Three nested springs in a robot's balancer push against the cover of its can with up to 23 kN, and the pull rod slides out through the middle. The can's front face is the datum: it has a 272 mm register 8 mm deep and twelve M10 threads on a 291 mm circle. The rod is 40 mm thick, moves 228 mm, and must be guided, greased and kept free of chips and coolant. The innermost spring leaves 134 mm free inside it. With the rod fully in, its eye, with a neck of 48 × 42 mm, ends 10 mm in front of the datum. We make 3,000 balancers a year.

A flange with a long hub asks for a casting: turned from bar it would waste most of a 320 mm blank. Ductile iron is sand cast, then turned and drilled.

The hub reaches 85 mm into the can and is at most 88 mm thick, so it stands free inside the inner spring. Its 50 mm bore is 91 mm long: two bronze bushes of 40 mm, a gap of 4 mm and a wiper of 7 mm. A groove between the bushes takes grease from a nipple on the front, through a slanted drilling.

The flange is 22 mm thick. Its spigot adds 6 mm where the springs bear. Each screw carries 23 / 12 = 1.9 kN.

A cone-sided recess 16 mm deep lets the eye come in. It leaves 4 mm between the eye and the recess's floor.

The model, in FreeCAD:

```python
"""Balancer cover. z runs along the rod and points out of the can; the datum, the can's front face, lies at z = 297."""

import math
import FreeCAD as App
import Part
from FreeCAD import Vector

STOCK = 3  # on cast faces that are machined
LEAD_IN = 0.5


def polar(r, angle):
    return r * math.cos(math.radians(angle)), r * math.sin(math.radians(angle))


def ring(count, d, z):
    """Places on a bolt circle; they straddle the x axis."""
    return [Vector(*polar(d / 2, 180 / count + 360 * k / count), z) for k in range(count)]


CAN_FRONT = 297
CAN_COVER = [(25, 212), (40, 212), (44, 291), (135.95, 291), (135.95, CAN_FRONT), (160, CAN_FRONT), (160, 315), (156, 319), (66, 319), (50, 303), (25, 303)]
ROD_NIPPLE_AT = Vector(37, 0, CAN_COVER[-1][1])


def broken(profile, size=LEAD_IN):
    """A turned profile with its square outer edges chamfered."""
    out = []
    for a, p, b in zip(profile[-1:] + profile[:-1], profile, profile[1:] + profile[:1]):
        u = Vector(p[0] - a[0], p[1] - a[1], 0).normalize()
        v = Vector(b[0] - p[0], b[1] - p[1], 0).normalize()
        if u.cross(v).z > 0.98:
            out += [(p[0] - u.x * size, p[1] - u.y * size), (p[0] + v.x * size, p[1] + v.y * size)]
        else:
            out.append(p)
    return out


def spun(profile):
    """The solid of an (r, z) profile about the z axis."""
    points = [Vector(r, 0, z) for r, z in profile]
    face = Part.Face(Part.makePolygon(points + points[:1]))
    return face.revolve(Vector(0, 0, 0), Vector(0, 0, 1), 360)


cover = spun(broken(CAN_COVER))

# clearance holes for the M10 can screws
screw_holes = [Part.makeCylinder(5.5, 23 + STOCK, p) for p in ring(12, 291, CAN_FRONT - 1)]

# for a grease nipple DIN 71412, M10 x 1
nipple_port = spun([(0, STOCK), (5, STOCK), (5, -9), (4.5, -9), (4.5, -12), (0, -14.7)]).translated(ROD_NIPPLE_AT)

# the greaseway slants from the nipple into the grease room
x, z = polar(1, 90 - 9)
axis = Vector(x, 0, z)
greaseway = Part.makeCylinder(2.5, 47 + STOCK, ROD_NIPPLE_AT + Vector(1, 0, 0) - axis * 47, axis)

# cored, between the rod's bushes
grease_room = Part.makeCylinder(36, 10, Vector(0, 0, 249))
grease_room = grease_room.makeFillet(2, [e for e in grease_room.Edges if isinstance(e.Curve, Part.Circle)])

for tool in screw_holes + [nipple_port, greaseway, grease_room]:
    cover = cover.cut(tool)

result = cover
Part.show(result)
```
